A motor's encoder socket has nine signal contacts in two rows, at least 2 mm apart, and we need 360,000 of them a year. Each carries at most 0.1 A at 5 V.

Take the floor of the socket's mouth as datum. The mouth is 4 mm deep, and the customer's plug takes 0.6 mm pins that must end below the mouth's rim. Under the floor there are 2 mm of plastic, moulded round the pin. Below that, a thin lead is soldered on by hand or machine before the socket is fitted. Pulling the plug must not draw the pin out, and the solder end should not bend while it is handled.

The plug asks for 0.6 mm, but a solder tail that thin bends easily. So the pin has two diameters: a 0.6 contact on a 1.0 shank. At 2 mm pitch the shanks still leave 1 mm between them for soldering.

It is turned from 1.0 mm brass wire on an automatic lathe, and gold plated for the low signal currents. Cold heading would not do: the 3.3 mm of full shank would take 9.2 mm of 0.6 wire, 15 times its diameter, and one blow upsets only about 2.5 times.

The contact stands 3.4 above the floor, so it ends 0.6 below the mouth's rim, and its tip has a 0.15 chamfer to enter the plug. The change of diameter is a short cone, from 0.5 to 0.9 below the floor, well inside the plastic. When the plug is pulled, the thick shank bears on the plastic above it and cannot follow.

The shank runs down to 4.2 below the floor, which leaves 2.2 mm free under the plastic for the lead. The whole pin is 7.6 mm long.

The model, in CadQuery:

```python
"""Encoder pin. Z points out of the socket's mouth, whose floor lies at z = 1."""

import cadquery as cq

ENCODER_BLOCK = (19.2, 14, 5)
ENCODER_MOUTH = (10.4, 7, 4)
SIGNAL_D = (0.6, 1)
SIGNAL_PIN = (3.4, 4.2)


def encoder_pin_outline():
    """A thin contact on a thick shank, which ends in the solder tail."""
    (contact, shank), floor = [d / 2 for d in SIGNAL_D], ENCODER_BLOCK[2] - ENCODER_MOUTH[2]
    top, foot = floor + SIGNAL_PIN[0], floor - SIGNAL_PIN[1]
    return [(0, foot), (shank, foot), (shank, floor - 0.9), (contact, floor - 0.5), (contact, top - 0.15), (contact - 0.15, top), (0, top)]


pin = cq.Workplane("XZ").polyline(encoder_pin_outline()).close().revolve(360, (0, 0, 0), (0, 1, 0))

result = pin
```
